The housing is the body of a curved 45° motor segment, 3,000 a year, held to a machine's base plate by three M6 screws, placed by two 4 mm pins at radius 216 mm and ±7°, and exposed to water jets. Measured from the arc's centre and the plate, guide rails lie on it at heights 8 and 108.5 mm against a 220 mm radius, each on M6 screws at radius 236.5 mm and 0 and ±15.6°; between them a wound core of radius 219 to 250.2 mm stands at height 33 mm, its coils reaching from 29 to 90 mm, on M4 screws at ±5.6° and ±16.9° and 4 mm dowels at ±20.6°, all at radius 224.5 mm, behind a 0.3 mm sheet faced at 250.5 mm. Resin, poured in through holes above the lower rail, fills the room left round core and coils and closes the way to the boards; a 4 mm spring at height 18 mm earths the sheet to the housing. Covers seal at heights 21.5 and 112.5 mm over circuit boards 102 to 196 mm from the centre, joined to the coils by a 79 mm wide tongue at height 86.4 mm, and carriers press the rails inward with 420 N. A sensor board lies on the housing itself at height 108.5 mm and reaches out to radius 205.5 mm, on M3 screws at ±17.3° and 3 mm dowels at ±19.6°, all at radius 201.4 mm.

Boards, core and rails need one stiff body that also takes the coils' heat, so it is aluminium. The board chamber runs through the full height. I therefore extrude the section in 6063-T6, with walls of about 6 mm at the rear and the ends, and saw it into slices; at 3,000 a year the die pays, while milling from solid would waste the whole chamber.

Milling adds the rail seats, the covers' faces and a channel open to the front, into which the finished core slides. The core stands on a ledge 9.6 mm wide. Behind it, 13 mm of metal remain toward the chamber; two base screws run down through them, and a window lets the tongue pass.

At the rails' screws I leave 16 mm above and below the channel. Their M6 holes end 13.7 mm deep at their points, so they don't open into the channel. The end faces stand 0.1 mm back from the 45° planes, so that neighbouring housings don't touch. Black anodising protects the surface. It also insulates, so the threads for the covers' screws and the floor of the earth spring's hole must stay bare: earth comes in by the bottom cover, and the housing, the top cover and the sheet are earthed through them.

The part in CadQuery (millimetres):

```python
"""Housing."""

from math import cos, radians, sin, sqrt, tan
import cadquery as cq

SIDES = (1, -1)
HALF = 22.5  # eight segments close a circle
PATH_R = 255
FACE_R = 250.5
LEAD_IN = 0.3  # chamfer on every locating hole
DOWEL_PLAY, DOWEL_ROOM = 0.03, 0.7  # dowels slip into reamed holes that are this much deeper, and retaining compound holds them
JOINT = 0.1
STEP_R, FOOT_R, REAR_X = 220, 212, 94.7
LOW_SEAT_Z, HIGH_SEAT_Z = 8, 108.5
FLOOR_Z, DECK_Z = 21.5, 112.5  # the faces that the two covers seal on
WALL, CHAMBER_R, CHAMBER_FILLET = 6, 206, 3.5  # electronics chamber
BLOCK_U, BLOCK_W, BLOCK_FILLET = 192, 45, 16  # solid corners behind the end recesses
COLUMN_R, COLUMN_A, COLUMN_WALL_R, COLUMN_FOOT_R = 213.5, 13.6, 11.5, 6
TUBE_X, TUBE_R, TUBE_ROOT, TUBE_GAP = 88.4, 7, 10.5, 0.4
BASE_HOLE, M6_BORE, BASE_BORE_DEPTH = 6.6, 11, 6.5  # for ISO 4762 M6 screws into the base plate
BASE_PIN_A, BASE_PIN_DEPTH = 7, 6  # in the foot, for the base plate's two ISO 2338 4 mm locating pins
RECESS_U, RECESS_Z, RECESS_STEP, RECESS_BAND = 197.3, 80.5, 1.1, (37.8, 78.4)
RECESS_W = 22  # depth of the end recess
RECESS_FILLET = 2  # round upper corners
CHANNEL_Z, CORE_BACK_R, SHELF_R = (24, 92.5), 219, 228.6  # stator channel
WINDOW_X, WINDOW_W, WINDOW_Z, WINDOW_R = 194, 82, (76.6, 92), 6.2  # the winding board's way into the chamber
TUNNEL_W, TUNNEL_Z = 32, 97.6  # where its upper header passes under the channel's roof
SPRUE_R, SPRUE_A = 241, (-20.8, -7.8, 7.8, 20.8)  # above the lower rail: two gates for the resin, and a riser at each end
EARTH_Z, EARTH_SPRING, EARTH_HOLE = 18, (3.2, 4, 6), 4.5  # bore, outside and fitted length of the face sheet's earth spring
TOP_DOWEL_AT, TOP_DOWEL_OUT, LOW_DOWEL_AT, LOW_DOWEL_OUT, DOWEL_L = (215, 18), 2.2, (200.5, 27.5), 3, 8  # the covers' pilots
SHEET_T, SHEET_Z, RETURN_U, BOND = 0.3, (12.5, 103.5), 214, 0.1
SHEET_CORNER = 1  # corners of the returns follow the cutter of their rebate
RAIL_SCREW_R = 236.5
RAIL_SCREW_A = (-15.6, 0, 15.6)
SCREW_W = 4.6
SCREW_FRONT_R = 215.5
SCREW_REAR_U = 105.8
SCREW_LOW_U = 193
REAR_RELIEF_R, LOW_RELIEF_R = 10.5, 7.5  # the chamber's wall swells round the screws
COILS = 12
CORE_Z = 33
CORE_HOLE_R, CORE_SCREW_TEETH, CORE_DOWEL_TEETH, CORE_HEAD_Z = 224.5, (1, 4, 7, 10), (0, 11), 12.2
SENSOR_FIX_R, SENSOR_SCREW_A, SENSOR_DOWEL_A, SENSOR_DOWEL_DEPTH = 201.4, 17.3, 19.6, 6.5
DOWEL_HOLE, SMALL_DOWEL_HOLE = 4 + DOWEL_PLAY, 3 + DOWEL_PLAY
TOOTH_A = [(k + 0.5) * 2 * HALF / COILS - HALF for k in range(COILS)]


def polar(r, a):
    return r * cos(radians(a)), r * sin(radians(a))


def at_end(u, w, side=1):
    c, s = polar(1, HALF)
    return u * c + w * s, side * (u * s - w * c)


def end_plane(side):
    """The end face, with x = u and y = z."""
    return cq.Plane(origin=(0, 0, 0), xDir=(*polar(1, side * HALF), 0), normal=(*polar(1, side * HALF - 90), 0))


COLUMNS = [polar(COLUMN_R, s * COLUMN_A) for s in SIDES]
BASE_SCREWS = [*COLUMNS, (TUBE_X, 0)]
BASE_PINS = [polar((FOOT_R + STEP_R) / 2, s * BASE_PIN_A) for s in SIDES]
REAR_SCREWS = [at_end(SCREW_REAR_U, SCREW_W, s) for s in SIDES]
TOP_SCREWS = [(SCREW_FRONT_R, 0), *[at_end(SCREW_FRONT_R, SCREW_W, s) for s in SIDES], *REAR_SCREWS]
LOW_SCREWS = [*[at_end(SCREW_LOW_U, SCREW_W, s) for s in SIDES], *REAR_SCREWS]
RAIL_SCREWS = [polar(RAIL_SCREW_R, a) for a in RAIL_SCREW_A]
CORE_SCREWS = [polar(CORE_HOLE_R, TOOTH_A[k]) for k in CORE_SCREW_TEETH]
CORE_DOWELS = [polar(CORE_HOLE_R, TOOTH_A[k]) for k in CORE_DOWEL_TEETH]
SENSOR_SCREWS = [polar(SENSOR_FIX_R, s * SENSOR_SCREW_A) for s in SIDES]
SENSOR_DOWELS = [polar(SENSOR_FIX_R, s * SENSOR_DOWEL_A) for s in SIDES]
TOP_DOWELS = [polar(TOP_DOWEL_AT[0], s * TOP_DOWEL_AT[1]) for s in SIDES]
LOW_DOWELS = [at_end(*LOW_DOWEL_AT, s) for s in SIDES]
SPRUES = [polar(SPRUE_R, a) for a in SPRUE_A]
RAIL_TAP = (6, 11, 12.8)
COVER_TAP = (3, 7.5, 8.5)
SENSOR_TAP = (3, 7.4, 8.4)
PITCH = {2.5: 0.45, 3: 0.5, 4: 0.7, 5: 0.8, 6: 1}


def wedge(front, rear, inset=0):
    """An arc in front, flat behind, and set in from both end faces."""
    u_front, u_rear = sqrt(front**2 - inset**2), (rear - inset * sin(radians(HALF))) / cos(radians(HALF))
    outline = (
        cq.Workplane()
        .moveTo(*at_end(u_front, inset, -1))
        .threePointArc((front, 0), at_end(u_front, inset))
        .lineTo(*at_end(u_rear, inset))
        .lineTo(*at_end(u_rear, inset, -1))
        .close()
    )
    return cq.Sketch().face(outline.val())


def prism(sketch, z0, z1):
    return cq.Workplane(origin=(0, 0, z0)).placeSketch(sketch).extrude(z1 - z0)


def band(inner, z0, z1):
    """All that lies in front of a radius, past both end faces."""
    return prism(wedge(FACE_R + 5, REAR_X, -5), z0, z1).cut(prism(wedge(inner, REAR_X - 10, -10), z0, z1))


def opening(top=False):
    """The electronics chamber; at the top it also takes in the sensor board's ledges."""
    plan = wedge(CHAMBER_R, REAR_X + WALL, WALL)
    reliefs = [cq.Location((*p, 0), (0, 0, 1), 180) for p in REAR_SCREWS]
    plan = plan.push(reliefs).circle(REAR_RELIEF_R, mode="s").reset()
    if top:
        plan = plan.push(COLUMNS).circle(COLUMN_WALL_R, mode="s").reset()
    else:
        for s in SIDES:
            block = cq.Wire.makePolygon(
                [
                    cq.Vector(*at_end(u, w, s))
                    for u, w in ((BLOCK_U, -BLOCK_W), (BLOCK_U + 60, -BLOCK_W), (BLOCK_U + 60, BLOCK_W), (BLOCK_U, BLOCK_W))
                ],
                close=True,
            )
            plan = plan.face(block.fillet2D(BLOCK_FILLET, block.Vertices()), mode="s")
        plan = plan.push(LOW_SCREWS[:2]).circle(LOW_RELIEF_R, mode="s").reset()
    # the blocks' own rounding runs smoothly into their flats
    smooth = [cq.Vector(*at_end(BLOCK_U, BLOCK_W - BLOCK_FILLET, s)) for s in SIDES]
    return plan.vertices().filter(lambda v: all((v.Center() - p).Length > 1 for p in smooth)).fillet(CHAMBER_FILLET)


def underside():
    """All that is cut away for the bottom cover, between the foot and the screw tube."""
    return (
        wedge(FOOT_R, REAR_X - TUBE_GAP, -8)
        .push(COLUMNS)
        .circle(COLUMN_FOOT_R, mode="s")
        .reset()
        .vertices()
        .filter(lambda v: min((v.Center() - cq.Vector(*c)).Length for c in COLUMNS) < COLUMN_FOOT_R + 1)
        .fillet(COLUMN_FOOT_R)
    )


def recess_profile():
    """The end recess as seen on the end face: u across, z up."""
    low, high = RECESS_BAND
    deep = RECESS_U - RECESS_STEP
    return (
        cq.Sketch()
        .polygon([(FOOT_R, -5), (FOOT_R, RECESS_Z), (RECESS_U, RECESS_Z), (RECESS_U, high), (deep, high - RECESS_STEP),
                  (deep, low + RECESS_STEP), (RECESS_U, low), (RECESS_U, -5), (FOOT_R, -5)])
        .vertices(">Y")
        .fillet(RECESS_FILLET)
    )


def return_profile():
    return (
        cq.Sketch()
        .push([(RETURN_U - BOND + 25, sum(SHEET_Z) / 2)])
        .rect(50, SHEET_Z[1] - SHEET_Z[0] + 2 * BOND)
        .reset()
        .vertices()
        .fillet(SHEET_CORNER + BOND)
    )


def window(width, top):
    """A round-cornered way through the wall, from the chamber to the front."""
    return (
        cq.Workplane("YZ", origin=(WINDOW_X, -WINDOW_W / 2, WINDOW_Z[0]))
        .rect(width, top - WINDOW_Z[0], centered=False)
        .extrude(PATH_R - WINDOW_X)
        .edges("|X")
        .fillet(WINDOW_R)
    )


def blind_tap(size, thread, depth):
    """A tapped hole from z = 0 down, at the major diameter as far as the thread goes."""
    core = (size - PITCH[size]) / 2
    return (
        cq.Workplane("XZ")
        .polyline([(0, 0), (0, -depth - core * tan(radians(20))), (core, -depth), (core, -thread), (size / 2, -thread), (size / 2, 0)])
        .close()
        .revolve(360, (0, 0, 0), (0, 1, 0))
    )


def locating_hole(d, depth):
    """A plain hole from z = 0 down, with its lead-in."""
    return (
        cq.Workplane("XZ")
        .polyline([(0, 0), (0, -depth), (d / 2, -depth), (d / 2, -LEAD_IN), (d / 2 + LEAD_IN, 0)])
        .close()
        .revolve(360, (0, 0, 0), (0, 1, 0))
    )


def bores(points, d, z0, z1):
    return cq.Workplane(origin=(0, 0, z0)).pushPoints(points).circle(d / 2).extrude(z1 - z0)


def down(points, z):
    return [cq.Location((*p, z)) for p in points]


def up(points, z):
    return [cq.Location((*p, z), (1, 0, 0), 180) for p in points]


def placed(hole, places):
    return cq.Workplane().newObject([hole.val().moved(place) for place in places])


rebate = SHEET_T + BOND

# the screw tube on the rear wall
tube_start, tube_end = polar(TUBE_R, 115), polar(TUBE_R, 245)
tube = (
    cq.Workplane()
    .moveTo(TUBE_X + tube_start[0], tube_start[1])
    .threePointArc((TUBE_X - TUBE_R, 0), (TUBE_X + tube_end[0], tube_end[1]))
    .lineTo(REAR_X, -TUBE_ROOT)
    .lineTo(REAR_X, TUBE_ROOT)
    .close()
    .extrude(DECK_Z)
)

housing = (
    prism(wedge(FACE_R, REAR_X, JOINT), 0, DECK_Z)
    .union(tube)
    .cut(prism(opening(), 0, DECK_Z))
    .cut(bores(BASE_SCREWS, BASE_HOLE, 0, DECK_Z))
)

# rail seats, the bottom cover's face and the sensor board's ledges
housing = (
    housing.cut(band(STEP_R, 0, LOW_SEAT_Z))
    .cut(band(STEP_R, HIGH_SEAT_Z, DECK_Z + 5))
    .cut(prism(underside(), 0, FLOOR_Z))
    .cut(prism(opening(True), HIGH_SEAT_Z, DECK_Z + 5))
)

# stator channel with the core's shelf, and the face sheet's rebate
for r, z0, z1 in ((CORE_BACK_R, CORE_Z, CHANNEL_Z[1]), (SHELF_R, CHANNEL_Z[0], CORE_Z), (FACE_R - rebate, SHEET_Z[0] - BOND, SHEET_Z[1] + BOND)):
    housing = housing.cut(band(r, z0, z1))
for side in SIDES:
    for profile, depth in ((return_profile(), JOINT + rebate), (recess_profile(), RECESS_W)):
        housing = housing.cut(cq.Workplane(end_plane(side)).workplane(offset=-depth).placeSketch(profile).extrude(2 * depth))
housing = housing.cut(window(WINDOW_W, WINDOW_Z[1]).union(window(TUNNEL_W, TUNNEL_Z)))

housing = housing.cut(bores(SPRUES, BASE_HOLE, 0, CHANNEL_Z[0]))
housing = housing.cut(
    cq.Workplane("YZ", origin=(FACE_R - SHEET_T - EARTH_SPRING[2], 0, EARTH_Z)).circle(EARTH_HOLE / 2).extrude(EARTH_SPRING[2])
)
housing = housing.cut(bores(BASE_SCREWS, M6_BORE, DECK_Z - BASE_BORE_DEPTH, DECK_Z))
housing = housing.cut(bores(CORE_SCREWS, 8, 0, CORE_HEAD_Z)).cut(bores(CORE_SCREWS, 4.5, 0, CORE_Z))

for d, depth, places in (
    (DOWEL_HOLE, CORE_Z - LOW_SEAT_Z, up(CORE_DOWELS, LOW_SEAT_Z)),
    (DOWEL_HOLE, BASE_PIN_DEPTH, up(BASE_PINS, 0)),
    (SMALL_DOWEL_HOLE, SENSOR_DOWEL_DEPTH, down(SENSOR_DOWELS, HIGH_SEAT_Z)),
    (SMALL_DOWEL_HOLE, DOWEL_L - TOP_DOWEL_OUT + DOWEL_ROOM, down(TOP_DOWELS, DECK_Z)),
    (SMALL_DOWEL_HOLE, DOWEL_L - LOW_DOWEL_OUT + DOWEL_ROOM, up(LOW_DOWELS, FLOOR_Z)),
):
    housing = housing.cut(placed(locating_hole(d, depth), places))

for tap, places in ((RAIL_TAP, down(RAIL_SCREWS, HIGH_SEAT_Z) + up(RAIL_SCREWS, LOW_SEAT_Z)),
                    (COVER_TAP, down(TOP_SCREWS, DECK_Z) + up(LOW_SCREWS, FLOOR_Z)), (SENSOR_TAP, down(SENSOR_SCREWS, HIGH_SEAT_Z))):
    housing = housing.cut(placed(blind_tap(*tap), places))

result = housing
```
